This bell crank hands the level from one parallelogram of a palletizing robot to the next. It turns about the elbow axis on a tapered roller pair, 80 mm outside, whose cups lie 14.5 to 49.5 mm from the crank's face toward the arm (the datum), with a 60 × 72 × 8 seal on the arm's side and, outside, a cap with a 118 mm rim, an 8.8 mm spigot that bears on the cups with 0.3 mm left open under the rim, and four M6 screws on a 99 mm circle. Two 30 mm rod pins need seats 40 mm long, at (−325, 225) with its rod on the outer side and at (265, 218) with its rod on the arm's side; each pin's 70 mm flange has four M5 screws on a 54 mm circle, the rods push and pull with up to 17 kN in work, a forearm driven onto its slope stop puts 23 kN on the front pin and, through the rear rod that holds the crank against it, 24 kN on the rear pin with the lower arm upright and 110 kN with it leaning 45° back, and a cable stay is screwed on outside, 40 mm from the datum, with M8 at (150, 150) and (192, 180).

Two pins and a hub at fixed places, loaded both ways, make a flat triangular plate. In ductile iron it is sand cast lying flat, with a core through the hub.

The plate is 30 mm thick. Between the arms a pocket 7 mm deep on each face leaves a 16 mm web where little stress runs. The pin lugs, 40 mm thick, stand proud of the plate, so the facing stays small. The rods lie on opposite sides, so the rear pin's flange sits on the arm's side and the front pin's on the outer side.

The crank's rear arm is too weak for the slope stop. The elbow drive's peak torque of 7750 N m ends in the rear rod, whose lever about the hub shrinks from 325 mm with the lower arm upright to 71 mm at 45° back, so its push grows from 24 to 110 kN. It acts 49 mm beside the middle of the plate, and these 5.4 kN m bend a section of some 80 × 30 mm at 450 MPa, while ductile iron yields at 250 to 400. The plate must be about 45 mm thick there, which brings this down to 200 MPa, and the rear pin, its seat and the rear rod must be made for 110 kN too.

The hub is 58 mm long: the cups end at 49.5, and the cap's spigot less its gap adds 8.5. At 126 mm outside, less draft, it keeps 22 mm of iron round the bearing. Both pin bores and the seal's seat are bored in one clamping. The bearing's seat is bored from the outer side and must be set true to them, because its distances from the pins decide whether the load hangs level. Two 9 mm holes hold the casting on the machine.

CAD program (CadQuery, mm):

```python
"""Crank: z = 0 on its face toward the arm, and its outer side lies at -z."""

import math
import cadquery as cq

REAR_PIN, FRONT_PIN = (-325, 225), (265, 218)   # rod pins, from the hub's axis
DRAFT = 1.5
STOCK = 4
PITCH = {3: 0.5, 4: 0.7, 5: 0.8, 6: 1, 8: 1.25, 10: 1.5, 12: 1.75, 16: 2}
TAP_DRILL = {3: 2.5, 4: 3.3, 5: 4.2, 6: 5, 8: 6.8, 10: 8.5, 12: 10.2, 16: 14}
TOOLING = 9


def polar(r, angle):
    return (r * math.cos(math.radians(angle)), r * math.sin(math.radians(angle)))


def circle_of(count, diameter, start=0):
    return [polar(diameter / 2, start + 360 * k / count) for k in range(count)]


LUG = 40
EYE = 86
ROD_PAIR = (30, 55, 38)
HUB_PAIR = (50, 80, 44)
HUB_SEAL = (60, 72, 8)
HUB_PAIR_AT = 10
HUB_CAGE = (77, 4.5)
PIN_SCREWS = circle_of(4, 54, 45)
CAP_GAP = 0.3                            # a cap seats on its cups alone; liquid gasket fills this gap under its rim
CRANK_CAP_SPIGOT = 8.5 + CAP_GAP
CRANK_CAP_SCREW = 6
CRANK_CAP_SCREWS = circle_of(4, 99, 45)
CRANK_HUB = HUB_PAIR_AT + HUB_PAIR[2] - HUB_CAGE[1] + CRANK_CAP_SPIGOT - CAP_GAP
STAY_SCREWS = [(150, 150), (192, 180)]
CRANK_TOOLING = [(-190, 160), (90, 110)]


def outline(*points):
    """A closed outline through (x, y); a third number rounds that corner."""
    corners = [q[:2] for q in points]
    sketch = cq.Sketch().polygon(corners + corners[:1])
    for x, y, *size in points:
        if size:
            corner = cq.selectors.NearestToPointSelector((x, y, 0))
            sketch = sketch.vertices(corner).fillet(size[0]).reset()
    return sketch


def disc(diameter, at=(0, 0)):
    return cq.Sketch().push([at]).circle(diameter / 2).reset()


def turned(points):
    """A body of revolution about z through (radius, z)."""
    return cq.Workplane("XZ").polyline(points).close().revolve(360, (0, 0, 0), (0, 1, 0))


def drafted(sketch, up, down=0, edge=0, parting=0, draft=DRAFT):
    """A cast block: the sketch lies in the parting and is drawn up and down with draft; its far edges are rounded."""
    block = cq.Workplane("XY")
    for height, way in ((up, 1), (down, -1)):
        if height:
            half = cq.Workplane("XY").placeSketch(sketch).extrude(height, taper=draft)
            if edge:
                half = half.faces(">Z").edges().fillet(min(edge, 0.7 * height))
            if way < 0:
                half = half.mirror("XY")
            block = block.union(half.translate((0, 0, parting)))
    return block


def tapped(size, depth):
    """A blind thread, down from z = 0, and the tap drill's hole under it."""
    core, end = TAP_DRILL[size] / 2, depth + 2 * PITCH[size]
    return turned([(0, 0), (size / 2, 0), (size / 2, -depth), (core, -depth), (core, -end), (0, -end - 0.6 * core)])


def cut(body, tool, points=((0, 0),), z=0, under=False):
    """Cut the tool at each point of a pattern; under: it looks the other way."""
    if under:
        tool = tool.rotate((0, 0, 0), (1, 0, 0), 180)
    for x, y in points:
        body = body.cut(tool.translate((x, y, z)))
    return body


def bore(body, diameter, z0, z1, points=((0, 0),)):
    tool = cq.Workplane("XY").circle(diameter / 2).extrude(abs(z1 - z0))
    return cut(body, tool, points, min(z0, z1))


def seat(body, diameter, mouth, floor, points=((0, 0),), lead=1):
    """A fitting bore from mouth to floor, with its lead-in."""
    r, depth = diameter / 2, abs(mouth - floor)
    tool = turned([(0, 0), (r + lead, 0), (r, -lead), (r, -depth), (0, -depth)])
    return cut(body, tool, points, mouth, floor > mouth)


def cup_seat(body, diameter, cage, mouth, cones):
    """The bore for a tapered pair whose cones end at that level: a shoulder for the cups, and room for the cage behind it."""
    body = seat(body, diameter, mouth, cones + math.copysign(cage[1], mouth - cones))
    return bore(body, cage[0], mouth, cones)


def pin_seat(body, at, mouth, floor):
    """Bore and threads for a rod's pin; the mouth lies on the face that bears its flange."""
    body = seat(body, ROD_PAIR[0], mouth, floor, [at])
    screws = [(at[0] + x, at[1] + y) for x, y in PIN_SCREWS]
    return cut(body, tapped(5, 14), screws, mouth, floor > mouth)


def crank_outside():
    mid = -LUG / 2
    body = drafted(outline((-346, 196), (-82, 14, 150), (0, -100, 62), (80, 10, 150), (288, 190), (254, 252), (-10, 138, 520), (-312, 260)), 15, 15, 7, mid)
    body = body.union(drafted(disc(126), 20, CRANK_HUB - 20 + STOCK, 0, mid))
    for at in (REAR_PIN, FRONT_PIN):
        body = body.union(drafted(disc(EYE - 2, at), 20 + STOCK, 20 + STOCK, 0, mid))
    panel = outline((-190, 128, 10), (-100, 68, 14), (0, 84, 90), (92, 56, 14), (112, 140, 10), (-10, 124, 400))
    for way in (1, -1):      # panel between the arms
        body = body.cut(drafted(panel, 8 * (way < 0), 8 * (way > 0), 4, mid + way * 16, 8))
    for at in STAY_SCREWS:
        body = body.union(drafted(disc(28, at), 0, 20 + STOCK, 0, mid))
    return body


def crank_room():
    r = HUB_SEAL[1] / 2 - STOCK
    return turned([(0, -CRANK_HUB - 30), (r - 1, -CRANK_HUB - 30), (r, -LUG / 2), (r - 1, 30), (0, 30)])


crank = crank_outside().cut(crank_room())
crank = crank.intersect(cq.Workplane("XY", origin=(0, 0, -CRANK_HUB)).rect(800, 800).extrude(CRANK_HUB))
crank = bore(crank, EYE + 2, -LUG - 6, -LUG, [REAR_PIN, FRONT_PIN])
crank = pin_seat(crank, REAR_PIN, 0, -LUG)
crank = pin_seat(crank, FRONT_PIN, -LUG, 0)
crank = cup_seat(crank, HUB_PAIR[1], HUB_CAGE, -CRANK_HUB, -HUB_PAIR_AT)
crank = seat(crank, HUB_SEAL[1], 0, -HUB_PAIR_AT)
crank = cut(crank, tapped(CRANK_CAP_SCREW, 13), CRANK_CAP_SCREWS, -CRANK_HUB, True)
crank = bore(crank, 32, -LUG - 6, -LUG, STAY_SCREWS)
crank = cut(crank, tapped(8, 16), STAY_SCREWS, -LUG, True)
crank = bore(crank, TOOLING, -LUG, 0, CRANK_TOOLING)

result = crank
```
